Under each side motor of a spraying drone hangs a rod, and at its end a spray nozzle. This part joins the two, guards the nozzle from crops and knocks, and keeps its flat fan from turning. Datum: nozzle axis, at this part's top face, 156 mm above the ground.

- Rod: an M6 stud, 13 mm to one side of the nozzle, reaches 10 mm down into the part.
- Nozzle body: 12 mm across, stands 12 mm above the top face. Its locating flat is 5 mm from the axis and 10 mm down, on the side away from the rod.
- Nozzle cap: starts 28 mm down, 22 mm across, 30 mm across its wings, ends 47 mm down. The wings are 3 mm thick and lie 35 to 43 mm down. It comes off by a quarter turn from below.
- Spray: a 110-degree fan, which must not be touched.
- At least 90 mm must stay free above the ground.
- Crop chemicals, rain. 400 a year.

Acetal bar, turned, stands the wet, needs no coating and holds a thread well enough for a light nozzle. At 400 a year a mould isn't worth its price.

The upper 28 mm is solid, 38 mm across at the top. A 12 mm hole takes the nozzle body. The M6 thread beside it is 12 mm deep, with 4 mm of plastic toward the nozzle and 3 mm toward the outside. An M4 set screw from the far side, 10 mm down, presses on the flat and fixes the fan's direction.

Below, the part opens into a bell 52 mm across with a wall of 2 mm at the rim and 3 mm at the root. The cap's wings have room to turn, but fingers can't work them: the gap between cap and bell is 11.5 mm at the wings' lower edge and 8.6 mm at their upper edge, and a gloved fingertip needs about 18 mm. So the cap needs a key, which is a piece of its own and is asked of the designer of the drone's tool kit: an acetal tube 70 mm long, of 24 mm bore and 32 mm outside, with two opposite slots in its end, 4 mm wide and 10 mm deep. Pushed up over the wings, it reaches to 33 mm down, where the bell is 37.7 mm wide inside and leaves 2.8 mm all round. Below the rim 53 mm of it stay free for the hand, and it is short enough to go in under the standing drone. The other hand holds the shroud, so that it doesn't unscrew from the rod. The rim ends 50 mm down, 3 mm past the nozzle, so it meets the ground or a stalk first. At that depth the fan has spread only 4 mm from its axis, against 24 mm inside the rim. Ground clearance is 106 mm.

CAD program (build123d, mm):

```python
"""Nozzle shroud."""

from math import radians, tan
from typing import NamedTuple
from build123d import *

ROD_OFFSET = 13
STUD_D = 6
STUD_L = 20
STUD_UP = 10
SHROUD_D, SHROUD_NECK, SHROUD_H, SHROUD_CONE, SHROUD_WALL = 52, 38, 50, 26, 2
NOZZLE_D = 12
NOZZLE_FLAT = 5
NOZZLE_SCREW_Z = -10
PITCH = {3: 0.5, 4: 0.7, 5: 0.8, 6: 1}
DOWN = (0, 0, -1)


class Drilled(NamedTuple):
    """A hole from a point on the surface. With a pitch it is tapped over its depth."""
    at: tuple
    along: tuple
    d: float
    depth: float
    pitch: float = 0
    blind: bool = False
    sink: float = 0
    ream: bool = False
    flat: bool = False

    @property
    def drill_depth(self):
        return self.depth + 4 * self.pitch * self.blind


def tapped(at, along, size, depth, blind=True):
    return Drilled(at, along, size, depth, PITCH[size], blind)


def lathe_section(points):
    with BuildSketch(Plane.XZ) as section:
        Polygon(*points, align=None)
    return section.sketch


def turned(points):
    """A solid of revolution about z from (radius, height) points."""
    with BuildPart() as solid:
        revolve(lathe_section(points), Axis.Z)
    return solid.part


def drill(holes):
    """Cuts these holes in the part that is being built."""
    tools = []
    for h in holes:
        r, core = h.d / 2, (h.d - h.pitch) / 2
        points = [(0, 0), (h.sink / 2, 0), (r, h.sink / 2 - r)] if h.sink else [(0, 0), (r, 0)]
        points += [(r, h.depth)] + [(core, h.depth), (core, h.drill_depth)] * bool(h.pitch and h.blind)
        points += [(0, h.drill_depth + core * tan(radians(31)) * (h.blind and not h.flat))]
        tools.append(Plane(h.at, z_dir=h.along).location * turned(points))
    add(tools, mode=Mode.SUBTRACT)


STUD_THREAD = STUD_L - STUD_UP + 2
SHROUD_OUTSIDE = [(SHROUD_NECK / 2 - 1, 0), (SHROUD_NECK / 2, -1), (SHROUD_NECK / 2, SHROUD_CONE - SHROUD_H), (SHROUD_D / 2, 4 - SHROUD_H), (SHROUD_D / 2, -SHROUD_H)]
TIP_Z = SHROUD_CONE - SHROUD_H - 4
SHROUD_INSIDE = [(SHROUD_D / 2 - SHROUD_WALL, -SHROUD_H), (SHROUD_D / 2 - SHROUD_WALL, 3 - SHROUD_H), (SHROUD_NECK / 2 - SHROUD_WALL, TIP_Z)]
SHROUD_HOLES = [Drilled((0, 0, 0), DOWN, NOZZLE_D, -TIP_Z), tapped((-ROD_OFFSET, 0, 0), DOWN, STUD_D, STUD_THREAD),
                tapped((SHROUD_NECK / 2, 0, NOZZLE_SCREW_Z), (-1, 0, 0), 4, SHROUD_NECK / 2 - NOZZLE_FLAT, blind=False)]

with BuildPart() as shroud:
    revolve(lathe_section([(0, 0), *SHROUD_OUTSIDE, *SHROUD_INSIDE, (0, TIP_Z)]), Axis.Z)
    drill(SHROUD_HOLES)

result = shroud.part
```
